At the end of each arm of a spraying drone, a metal case holds the speed controller and the motor stands on top. We need the piece between them: it closes the case and carries the motor.

Datum: motor axis, x outward along the arm.
- Case rim: x from −69 to 42, 59 mm wide, corners cut by 8 mm, with a sealing cord in its face.
- Four M3 screws come up through the case at x = −46 and 21, y = ±25.5.
- Motor: M4 threads on a 39 mm circle, on the x and y axes, reached from inside the case; a 31.8 mm pilot stands 2.5 mm below its seat.
- A three-pole plug, 7 mm wide and 21 mm long across the arm, passes at x = −33.
- Thrust 150 N upward, torque up to 6 N m.
- Spray gets into the motor but must not reach the case.

1,800 a year.

Thrust and torque pass straight through this piece, and it has to stay flat on a sealing cord, so it is a 4 mm plate of aluminium 6061-T6. The outline and the plug's slot are laser-cut; the slot has 0.2 mm of play on each side. The rest is milled.

The motor's pilot drops into a 32 mm recess. I make it blind, 3 mm deep, leaving a 1 mm floor. A through hole would be simpler, but it would open the case to a motor that gets wet. The pilot has 0.5 mm left beneath it, so the motor sits on its seat and not on the floor.

The blind floor alone doesn't keep the case dry. Spray can still creep under the motor's seat to the four screw holes, and through the 0.2 mm gap round the plug. So I glue the plug into its slot all round with epoxy, and bed the motor's seat in a thin film of silicone sealant that closes round each screw hole, before the lid goes on the case. Motor, plug and lid then come off the case as one piece.

The case screws come from below, so their four holes are tapped M3 through the full 4 mm, eight turns. That saves nuts under the motor. The motor's four holes are plain, 4.5 mm, and start just outside the recess.

CAD program (OpenSCAD, mm):

```openscad
// Pod lid.

$fn = 96;

CLEAR_4 = 4.5;  // clearance hole
TAP_3 = 3;  // tapped hole, at the thread's full diameter
CASE_X = [-69, 42];
CASE_W = 59;
CASE_CUT = 8;
LID_T = 4;
LID_SCREWS = [for (x = [-46, 21], y = [-25.5, 25.5]) [x, y]];
LID_RECESS = 3;
PHASE_PLUG_W = 7;
PHASE_X = -33;
PHASE_Y = [-7, 0, 7];
BASE_PILOT = 32;
BASE_PCD = 39;
eps = 0.01;

module case_plan() {
    length = CASE_X[1] - CASE_X[0];
    translate([(CASE_X[0] + CASE_X[1]) / 2, 0])
        hull() {
            square([length, CASE_W - 2 * CASE_CUT], center = true);
            square([length - 2 * CASE_CUT, CASE_W], center = true);
        }
}

// A slot round the plug's three phase contacts.
module contact_row(width, x = 0) {
    hull()
        for (y = [PHASE_Y[0], PHASE_Y[2]])
            translate([x, y])
                circle(d = width);
}

module lid_holes() {
    for (at = LID_SCREWS)
        translate(at)
            circle(d = TAP_3);
    for (a = [0, 90, 180, 270])
        rotate(a)
            translate([BASE_PCD / 2, 0])
                circle(d = CLEAR_4);
}

module pod_lid_blank() {
    linear_extrude(LID_T)
        difference() {
            case_plan();
            contact_row(PHASE_PLUG_W + 0.4, PHASE_X);  // the plug is glued in all round
        }
}

difference() {
    pod_lid_blank();

    // blind, so that the motor doesn't open into the case
    translate([0, 0, LID_T - LID_RECESS])
        cylinder(d = BASE_PILOT, h = LID_RECESS + eps);

    // sealant under the motor's seat closes round its four holes
    translate([0, 0, -eps])
        linear_extrude(LID_T + 2 * eps)
            lid_holes();
}
```
